A camera and its lamp plate, 0.45 kg together, must stand on a rover's deck and look sideways, 6° upward. The datum is on the deck's top, under the point where the optical axis leaves the lamp plate's front. Here x is forward, y away from the plants, z up; the axis passes z 114.

The lamp plate is 5 mm thick, with four 2.9 mm screws on a radius of 41 mm. The camera bolts on behind, with M3 screws on a 34 mm square; its lens barrel is 34 mm thick. Both are turned 7° about the axis. Deck screws, 2.9 mm, come from below at x −28 and 26, y 13 and 39. A nut 1.5 mm high lies on the deck at (−13, −8).

It also carries a 26 × 20 mm lamp driver at about (−58, 22, 96), and a snap-in socket, 10.8 mm square, at (−46, 46, 68), both inboard. Bumps reach 3 g. Five a year.

One tilted plate can hold both units: lamp plate on its front, camera on its back. It is 6 mm thick and 76 mm wide, and ends in a 93 mm disc with a 37 mm hole for the lens. The camera's screw heads are sunk 2 mm into the front, so the lamp plate lies flat over them.

At 3 g the head pushes with 13 N, about 106 mm above the foot. That is 1.4 N m on a 76 × 6 mm section, or 3 N/mm² even without the ribs. PETG bears this across its printed layers. Two 3 mm side ribs keep the picture from shaking.

It is printed standing on its 8 mm foot, which takes the deck screws and has a pocket over the nut. Supports are needed under the disc and the driver's shelf. The rear rib rises to carry the socket's panel, 2 mm thick, whose underside slopes so that it prints more easily.

CAD program (build123d, mm):

```python
"""Head stand, in the coordinates of the rover's body: the axes run as in the brief, whose datum lies at (98, -55, 30)."""

import math
from build123d import *

SCREW_HEAD = 6.2
FILAMENT_PILOT, PRINT_PLAY = 2.5, 0.3  # pilot for 2.9 tapping screws in PETG
M3_CLEAR = 3.4
SHEET = 2
TUB_EAR_AT = (85, 63)
DECK_Z = 28
DECK_TOP = DECK_Z + SHEET
DECK_NUTS = [(TUB_EAR_AT[0], s * TUB_EAR_AT[1]) for s in (-1, 1)]
STAND_SCREWS = [(x, y) for x in (70, 124) for y in (-42, -16)]
SHELL_PLUG_AT, PLUG_PANEL, PLUG_PANEL_T = (52, -9, 98), 20, 2
SHELL_SOCKET_W = 10.8
HEAD_AT, HEAD_TILT, HEAD_ROLL = (98, -55, 144), 6, 7
BRACKET_T = 5
BRACKET_WAIST = 47
LENS_HOLE = 37
BRACKET_SCREW_RADIUS = 41
STAND_T, STAND_W, STAND_FOOT, STAND_RIB = 6, 76, 8, 3
SHELF = ((26, 62), (-47, -22), (122, 126))
CAMERA_HOLES = 34
ADD = Mode.ADD
CUT = Mode.SUBTRACT
UP = (Align.CENTER, Align.CENTER, Align.MIN)
X, Y, Z = Vector(1, 0, 0), Vector(0, 1, 0), Vector(0, 0, 1)
SIDES = (-1, 1)  # right and left along y, rear and front along x


def polar(radius, degrees, centre=(0, 0)):
    return centre[0] + radius * math.cos(math.radians(degrees)), centre[1] + radius * math.sin(math.radians(degrees))


def aim(at, z_dir, x_dir=None):
    """A place whose z points along z_dir, and whose x lies as near x_dir as it can."""
    z_dir = Vector(z_dir).normalized()
    x_dir = Vector(x_dir or (Y if abs(z_dir.X) > 0.9 else X))
    return Location(Plane(Vector(at), x_dir - z_dir * x_dir.dot(z_dir), z_dir))


def point(place, *at):
    return (place * Pos(*at)).position


def way(place, direction):
    return point(place, direction) - place.position


def block(xs, ys, zs, mode=ADD, radius=0, along=Axis.Z):
    """A box between two x, two y and two z, with its edges along one axis rounded."""
    box = Solid.make_box(*(abs(b - a) for a, b in (xs, ys, zs)), Plane((min(xs), min(ys), min(zs))))
    add(box.fillet(radius, box.edges().filter_by(along)) if radius else box, mode=mode)


def barrel(start, direction, length, diameter, mode=ADD):
    """A boss, or with CUT a hole."""
    with Locations(aim(start, direction)):
        Cylinder(diameter / 2, length, align=UP, mode=mode)


def outline(plane, corners, radius=0):
    with BuildSketch(plane) as sketch:
        turn = sum(a[0] * b[1] - b[0] * a[1] for a, b in zip(corners, [*corners[1:], corners[0]]))
        Polygon(*(corners if turn > 0 else corners[::-1]), align=None)
        if radius:
            fillet(sketch.vertices(), radius)
    return sketch.sketch


def side_plane(y):
    """Sketch plane for a side view: its x and y are the piece's x and z. It extrudes toward -y."""
    return Plane.XZ.offset(-y)


HEAD_PLANE = aim(HEAD_AT, way(Rot(-HEAD_TILT, 0, 0), -Y), X)  # in the body; its z is the optical axis
HEAD = HEAD_PLANE * Rot(0, 0, HEAD_ROLL)
CAMERA_SCREWS = [(a * CAMERA_HOLES / 2, b * CAMERA_HOLES / 2) for a in SIDES for b in SIDES]
CAMERA_FACE = -BRACKET_T - STAND_T


def plug_panel(rib_x):
    """It stands out from the stand's rear rib, which rises to carry it; its underside slopes for the printer."""
    (x, y, z), half, hole = SHELL_PLUG_AT, PLUG_PANEL / 2, (SHELL_SOCKET_W + PRINT_PLAY) / 2
    block((rib_x, rib_x + STAND_RIB), (HEAD_AT[1] + 12, y), (DECK_TOP + STAND_FOOT, z + half))
    panel = [(rib_x, z + half), (x - half, z + half), (x - half, z - half), (rib_x, z - 2 * half + x - rib_x)]
    extrude(outline(side_plane(y), panel), PLUG_PANEL_T, dir=-Y)
    block((x - hole, x + hole), (y - PLUG_PANEL_T, y), (z - hole, z + hole), CUT)


x, y, z = HEAD_AT
with BuildPart() as stand:
    with Locations(HEAD_PLANE):
        barrel((0, 0, CAMERA_FACE), Z, STAND_T, 2 * BRACKET_WAIST - 1)
        block((-STAND_W / 2, STAND_W / 2), (DECK_TOP - z + 2, 0), (CAMERA_FACE, -BRACKET_T))
    block((x - STAND_W / 2, x + STAND_W / 2), (y - 8, -8), (DECK_TOP, DECK_TOP + STAND_FOOT), radius=2)
    block((x - 18, x + 18), (y + 4, -14), (DECK_TOP, DECK_TOP + STAND_FOOT), CUT, 4)
    for s in SIDES:
        rib = [(y - 3, DECK_TOP + 1), (-9, DECK_TOP + 1), (-9, DECK_TOP + STAND_FOOT + 4), (y + 16, z), (y + 9, z)]
        extrude(outline(Plane.YZ.offset(x + s * (STAND_W / 2 - 1)), rib), STAND_RIB, dir=-s * X)
    block(*SHELF)
    plug_panel(x - STAND_W / 2 + 1)
    with Locations(HEAD):
        barrel((0, 0, CAMERA_FACE), Z, STAND_T, LENS_HOLE, CUT)
        for k in range(4):
            barrel((*polar(BRACKET_SCREW_RADIUS, 90 * k), -BRACKET_T), -Z, 9, FILAMENT_PILOT, CUT)
        for at in CAMERA_SCREWS:
            barrel((*at, CAMERA_FACE), Z, STAND_T, M3_CLEAR, CUT)
            barrel((*at, -BRACKET_T), -Z, 2, SCREW_HEAD, CUT)
    for at in STAND_SCREWS:
        barrel((*at, DECK_TOP), Z, STAND_FOOT, FILAMENT_PILOT, CUT)
    barrel((*DECK_NUTS[0], DECK_TOP), Z, 3, 8, CUT)

result = stand.part
```
